We need the first gear of a solar toy's drive. It sits on a motor shaft of 0.8 mm that stands 4 mm out of the motor's front face, and turns a crown gear with 26 face teeth, module 0.5.

Measured from the motor's axis, the crown's tooth tips lie at 1.7 mm and its disc at 2.85 mm; the crown can float 0.1 mm toward the motor. Measured along the shaft from the front face, the crown's teeth span 2.1 to 3.0 mm. A nose round the shaft stands 0.5 mm proud. On one side of the nose, the torso's wall that stops the motor reaches up to 1.15 mm from the front face.

The reduction must be at least 3 to 1. Speed is 9,000 rpm and stall torque 0.061 mN m. A child pushes the gear on by hand against a table. Indoors and in sun, up to 60 °C. 100,000 a year.

With 26 teeth on the crown, eight teeth give 3.25 to 1; nine would give only 2.9. Eight standard teeth would be undercut at the root, so I shift the profile outward by 0.25 mm.

The crown then sets both diameters. The tips stand at 2.65 mm radius and stay 0.1 mm off the disc when the crown has floated in. The roots lie at 1.5 mm, which leaves the same 0.1 mm under the crown's tooth tips.

The force is only 0.061 / 2 = 0.03 N, so friction matters more than strength, and I mould it in acetal. It is 2.6 mm long: pushed on flush with the shaft's end, it covers the crown's teeth and stays 0.9 mm off the nose and 0.25 mm off the wall that stops the motor. The bore has play, and three ribs 0.1 mm tight grip the shaft, so a hand's push is enough.

The part in CadQuery (millimetres):

```python
"""Motor pinion. Z runs toward the shaft's end, from the gear's motor-side face, which lies 1.4 mm in front of the motor's front face."""

import math
import cadquery as cq

DRAFT = 1.0
LEAD_IN = 0.3
PLAY, CRUSH, CRUSH_ANGLE, CRUSH_RAMP = 0.1, 0.05, 60, 0.7
MODULE, PRESSURE_ANGLE, THINNING = 0.5, 20, 0.06
MOTOR_FORM = (8, 0.5, 0.8, 1.5)
MOTOR_SHAFT = 0.8
MOTOR_PINION_FACE = 2.6  # pressed on against the table, until it is flush with the shaft's end


def polar(length, angle):
    return length * math.cos(math.radians(angle)), length * math.sin(math.radians(angle))


def slope(angle):
    return math.tan(math.radians(angle))


def socket(floor, d, first=90):
    """A round seat with draft, whose three straight ribs grip a peg of that size."""
    radius = d / 2 + PLAY
    hole = (
        cq.Workplane("XZ")
        .polyline([
            (0, 0),
            (radius + LEAD_IN * slope(30), 0),
            (radius, LEAD_IN),
            (radius - (floor - LEAD_IN) * slope(DRAFT), floor),
            (0, floor),
        ])
        .close()
        .revolve(360, (0, 0, 0), (0, 1, 0))
    )

    # A V-shaped crush rib with a ramp at the mouth; its X points into the wall
    foot = 0.6
    half_width = foot * slope(CRUSH_ANGLE / 2)
    run = CRUSH_RAMP * slope(30)
    ramp = (
        cq.Workplane("XZ")
        .polyline([(-run, 0), (run, 0), (-run, 2 * CRUSH_RAMP)])
        .close()
        .extrude(foot, both=True)
    )
    rib = (
        cq.Workplane("XY")
        .polyline([(0, 0), (foot, -half_width), (foot, half_width)])
        .close()
        .extrude(floor)
        .cut(ramp)
        .translate((d / 2 - CRUSH, 0, 0))
    )
    for k in range(3):
        hole = hole.cut(rib.rotate((0, 0, 0), (0, 0, 1), first + 120 * k))
    return hole


def toothed(form):
    """An involute outline with a tooth on +X."""
    teeth, shift, addendum, dedendum = form
    pitch, pressure = MODULE * teeth / 2, math.radians(PRESSURE_ANGLE)
    base, tip, root = pitch * math.cos(pressure), pitch + MODULE * (shift + addendum), pitch + MODULE * (shift - dedendum)
    middle = (base + tip) / 2

    def flank(radius, side, tooth):
        roll = math.acos(min(base / radius, 1))
        half = (math.pi / 2 + 2 * shift * math.tan(pressure) - THINNING / MODULE) / teeth + math.tan(pressure) - pressure - math.tan(roll) + roll
        return polar(radius, 360 * tooth / teeth + side * math.degrees(half))

    outline = cq.Workplane("XY").moveTo(*flank(root, -1, 0))
    for k in range(teeth):
        outline = (
            outline
            .lineTo(*flank(base, -1, k))
            .threePointArc(flank(middle, -1, k), flank(tip, -1, k))
            .lineTo(*flank(tip, 1, k))
            .threePointArc(flank(middle, 1, k), flank(base, 1, k))
            .lineTo(*flank(root, 1, k))
        )
        if k < teeth - 1:
            outline = outline.lineTo(*flank(root, -1, k + 1))
    return outline.close()


result = toothed(MOTOR_FORM).extrude(MOTOR_PINION_FACE).cut(socket(MOTOR_PINION_FACE, MOTOR_SHAFT))
```
